The piston rod of a pneumatic cylinder leaves through this insert, which guides and seals it. Distances run inward from the front cover's outer face.
- Cover: a 38 mm recess, 5.4 mm deep, then a 32 mm bore. A circlip's groove runs from 2 to 3.6 mm.
- An air channel opens into the 32 mm bore from 10.5 mm on and must stay free.
- Rod 15.96 mm; retracted, its full diameter starts at 4.8 mm.
- Bought parts: bush 16 × 18 × 15 mm; rod seal 16 × 22 × 5 mm with a wiper lip standing 1.4 mm in front.
- At the end of the stroke a cushion sleeve, 23 mm inside, comes down round the insert to 14.2 mm.
- 10 bar inside, proof 15 bar. 1,500 a year.

Bush and seal must share one axis with the seat, so I turn the cap from 6061-T6 bar with seat, bush bore and both seal grooves in one chucking, then anodise it.

A 37.6 × 1.8 mm flange fills the recess between circlip and shoulder. At 15 bar the push on the ring is 1.5 × π/4 × (32² − 16²) = 0.9 kN. The 31.95 mm seat ends 10.4 mm in, just short of the air channel, and holds an O-ring squeezed by 20%.

Behind it the cap shrinks to a 27 mm hub and then a 22 mm tube, so the cushion sleeve passes over it with 0.5 mm all round. The tube holds the 15 mm bush in a 2 mm wall and uses length the sleeve needs anyway. The rod seal's groove starts 3 mm behind the flange's face, which puts the wiper lip at 5.2 mm, on the rod's full diameter.

CAD program (build123d, mm):

```python
"""Rod cap. Carries the piston rod's bush and seal. The front cushion sleeve slides over its tube.

z = 0 is the flange's outer face, 3.6 mm in from the front cover's outer face; z runs inward.
"""

import math
from build123d import *

DRILL_POINT = 140
EDGE = 0.4  # edge break
LEAD_IN = 0.5
SEAL_LEAD_ANGLE = 30  # where a seal enters
POCKET_D = 32
CAP_FLANGE_D = 37.6
CAP_FLANGE_T = 1.8
CAP_D, CAP_SEAT_Z = POCKET_D - 0.05, 6.8
CAP_GROOVE_D, CAP_GROOVE_W, CAP_GROOVE_Z = 29.6, 2, 3.3  # O-ring groove
CAP_HUB_D, CAP_HUB_Z, CAP_TUBE_D, CAP_L = 27, 9.8, 22, 25
CAP_MOUTH_D, CAP_CLEAR_D = 19, 16.6
ROD_SEAL_D, ROD_SEAL_W, ROD_SEAL_Z = 22, 5.2, 3  # its wiper lip stays on the rod's full diameter
ROD_BUSH_D, ROD_BUSH_L = 18, 15  # wrapped bush, ISO 3547 16 x 18 x 15


def facing(point, normal):
    """A place on a face, with z out of the metal."""
    return Plane(origin=point, z_dir=normal).location


def half_section(*points):
    """An outline of (radius, z), to revolve about z."""
    return Face(Wire.make_polygon([(r, 0, z) for r, z in points]))


def ring_section(inner_d, outer_d, z0, z1):
    return half_section((inner_d / 2, z0), (outer_d / 2, z0), (outer_d / 2, z1), (inner_d / 2, z1))


def ramp(across, angle=SEAL_LEAD_ANGLE):
    """Length of a seal's lead-in."""
    return across / math.tan(math.radians(angle))


def tip(d):
    """Length of a drill's point."""
    return d / 2 / math.tan(math.radians(DRILL_POINT / 2))


def hole(*steps, mouth=0.0, pointed=False, for_seal=False):
    """Cuts a hole of (diameter, depth) steps at the current locations, with a chamfered mouth."""
    top = ramp(mouth) if for_seal else mouth
    points = [(0, 0)] + ([(steps[0][0] / 2 + mouth, 0)] if mouth else [])
    for d, depth in steps:
        points += [(d / 2, -top), (d / 2, -depth)]
        top = depth
    points.append((0, -top - (tip(steps[-1][0]) if pointed else 0)))
    add(Solid.revolve(half_section(*points), 360, Axis.Z), mode=Mode.SUBTRACT)


def cap_outside():
    flange, seat, hub, tube = CAP_FLANGE_D / 2, CAP_D / 2, CAP_HUB_D / 2, CAP_TUBE_D / 2
    return [(flange - EDGE, 0), (flange, EDGE), (flange, CAP_FLANGE_T), (seat, CAP_FLANGE_T), (seat, CAP_SEAT_Z - EDGE), (seat - EDGE, CAP_SEAT_Z),
            (hub, CAP_SEAT_Z), (hub, CAP_HUB_Z - 1), (hub - 1, CAP_HUB_Z), (tube, CAP_HUB_Z), (tube, CAP_L - LEAD_IN), (tube - LEAD_IN, CAP_L)]


with BuildPart() as cap:
    revolve(half_section((0, 0), *cap_outside(), (0, CAP_L)), Axis.Z)
    revolve(ring_section(CAP_GROOVE_D, POCKET_D, CAP_GROOVE_Z, CAP_GROOVE_Z + CAP_GROOVE_W), Axis.Z, mode=Mode.SUBTRACT)
    with Locations((0, 0, CAP_L)):
        hole((ROD_BUSH_D, ROD_BUSH_L), (CAP_CLEAR_D, CAP_L), mouth=EDGE)
    with Locations(facing((0, 0, 0), (0, 0, -1))):
        hole((CAP_MOUTH_D, ROD_SEAL_Z), mouth=EDGE)
    revolve(ring_section(0, ROD_SEAL_D, ROD_SEAL_Z, ROD_SEAL_Z + ROD_SEAL_W), Axis.Z, mode=Mode.SUBTRACT)

result = cap.part
```
